- Stands on the end of a robot's shoulder beam and holds the first drive of an arm; also takes a lifting eye.
- Datum: robot's centre plane (x = 0), drive axis (y = 0), beam's top face (z = 0).
- Beam: 12 mm thick, flat to x = 123 and y = ±48; can be drilled from below. Keep inboard of x = 88 free.
- Drive: axis along x at z = 56; barrel Ø73 pointing inboard; flange Ø90 bearing on a face at x = 122.5; six M4 threads on Ø82, two of them level with the axis.
- Lifting eye: M8, upright, seat at x = 103, z = 108.
- Loads: 57 N m tipping the plate outward, 113 N m peak about the drive axis; 131 kg on one eye if the other sling goes slack.
- 200 a year.

The outward moment on a short foot is the problem here. A plain 10 mm plate with one row of screws would have them only 5 mm from its tipping edge: 57/0.005 = 11.4 kN. I make it an angle instead. A heel 30 mm long and 15 mm high takes a second row, 25 mm from that edge, so the row pulls 57/0.025 = 2.3 kN, or 570 N per M5 screw. Two 5 mm dowels place the foot.

The upright stays 10 mm thick. Just above the heel it is about 94 mm wide, and bends at 57,000 / (94 × 10²/6) = 36 MPa. Beside the bore the drive's bolted flange stiffens it.

A lug 22 mm wide and 12 mm thick stands inboard over the ring, with the M8 thread through it. With the whole robot on one eye, 1,285 N acts 9.5 mm from the upright, which gives 23 MPa at the lug's root.

Outline and bore are milled from one side; then the step between heel and lug is cleared.

The part in OpenSCAD (millimetres):

```openscad
// Shoulder plate. An angle, whose foot two rows of bolts hold down. The lug over its ring takes a lifting eye.
// Here z counts from the torso's origin: the beam's top face, the brief's z = 0, lies at z = 234.

$fn = 96;
FINE = 180; // facets of the ring and its bore
eps = 0.01;

SHOULDER_X = 229; // shoulder centres, in the torso
SHOULDER_Z = 290;
NECK_Z = 428;
SLIP = 0.04;
LEAD = 0.4;
PITCH_M5 = 0.8;
CLEARANCE_M4 = 4.5;

// The joint module that the ring holds
S20_SPLINE = 7.5; // width of the circular spline
S20_CUP = 21.5; // flexspline, from its boss to the circular spline
S20_OUT_LEN = 16;
S20_BARREL = 73;
S20_FLANGE = 90;
S20_FLOOR = 3.5; // flange behind the circular spline
S20_MOUNT_PCD = 82;
S20_MOUNT_COUNT = 6;
S20_SEAT = S20_OUT_LEN + S20_CUP + S20_SPLINE + S20_FLOOR; // where the module bears on its link

TEE_REACH = 58; // output face to the next axis
SHELF_TOP = 234; // shoulder beam
SHOULDER_PLATE = 10; // thickness
SHOULDER_FOOT = 48; // half width
SHOULDER_HEEL = [30, 15]; // the foot's length and height
LIFTING_EYE = [103, 0, 342];
LIFTING_LUG = [22, 12];
SHOULDER_SEAT = SHOULDER_X - TEE_REACH - S20_SEAT;
SHOULDER_BOLTS = [-40, -15, 15, 40];
BUTT_DOWELS = [-25, 25];

// the two rows of bolts
SHOULDER_MID = SHOULDER_SEAT - SHOULDER_PLATE / 2;
HEEL_MID = SHOULDER_SEAT - SHOULDER_HEEL[0] + SHOULDER_PLATE / 2;

// Extrudes a sketch, drawn in y, z, from a to b along x.
module slab(a, b) {
    translate([a, 0, 0])
        rotate([90, 0, 90])
            linear_extrude(b - a)
                children();
}

module outline() {
    wide = LIFTING_LUG[0];
    top = LIFTING_EYE[2];
    hull() {
        translate([0, SHOULDER_Z])
            circle(d = S20_FLANGE, $fn = FINE);
        polygon([
            [-SHOULDER_FOOT, SHELF_TOP],
            [SHOULDER_FOOT, SHELF_TOP],
            [wide / 2, top],
            [-wide / 2, top]
        ]);
    }
}

// What is cleared behind the plate, between the foot and the lug and beside the lug.
module relief() {
    heel_top = SHELF_TOP + SHOULDER_HEEL[1];
    difference() {
        translate([-60, heel_top])
            square([120, NECK_Z - heel_top]);
        translate([-LIFTING_LUG[0] / 2, LIFTING_EYE[2] - LIFTING_LUG[1]])
            square([LIFTING_LUG[0], LIFTING_LUG[1] + 1]);
    }
}

// The bore and screw holes that put a module in a link; the seat lies on z = 0.
module in_ring(ring_t) {
    r = (S20_BARREL + SLIP) / 2;
    rotate_extrude($fn = FINE)
        polygon([
            [0, -ring_t - eps],
            [r, -ring_t - eps],
            [r, -LEAD],
            [r + LEAD + eps, eps],
            [0, eps]
        ]);
    for (k = [0 : S20_MOUNT_COUNT - 1])
        rotate([0, 0, (k + 0.5) * 360 / S20_MOUNT_COUNT])
            translate([S20_MOUNT_PCD / 2, 0, -ring_t - eps])
                cylinder(d = CLEARANCE_M4, h = ring_t + 2 * eps);
}

// Threads are plain at the major diameter; under a blind one the tap drill goes three pitches further.
module tapped(m, depth, pitch) {
    translate([0, 0, -eps]) {
        cylinder(d = m, h = depth + eps);
        cylinder(d = m - pitch, h = depth + 3 * pitch + eps);
    }
}

// Threads and dowel holes in the edge that stands against the shoulder beam.
module butt_holes() {
    for (y = SHOULDER_BOLTS)
        translate([SHOULDER_MID, y, SHELF_TOP])
            tapped(5, SHOULDER_HEEL[1], PITCH_M5);
    for (y = BUTT_DOWELS)
        translate([SHOULDER_MID, y, SHELF_TOP - eps])
            cylinder(d = 5, h = 6.5 + eps);
}

module heel_threads() {
    for (y = SHOULDER_BOLTS)
        translate([HEEL_MID, y, SHELF_TOP - eps])
            cylinder(d = 5, h = SHOULDER_HEEL[1] + 2 * eps);
}

module lifting_thread() {
    translate(LIFTING_EYE - [0, 0, LIFTING_LUG[1] + eps])
        cylinder(d = 8, h = LIFTING_LUG[1] + 2 * eps);
}

difference() {
    slab(SHOULDER_SEAT - SHOULDER_HEEL[0], SHOULDER_SEAT)
        outline();
    slab(SHOULDER_SEAT - SHOULDER_HEEL[0] - eps, SHOULDER_SEAT - SHOULDER_PLATE)
        relief();
    translate([SHOULDER_SEAT, 0, SHOULDER_Z])
        rotate([0, 90, 0])
            in_ring(SHOULDER_PLATE);
    butt_holes();
    heel_threads();
    lifting_thread();
}
```
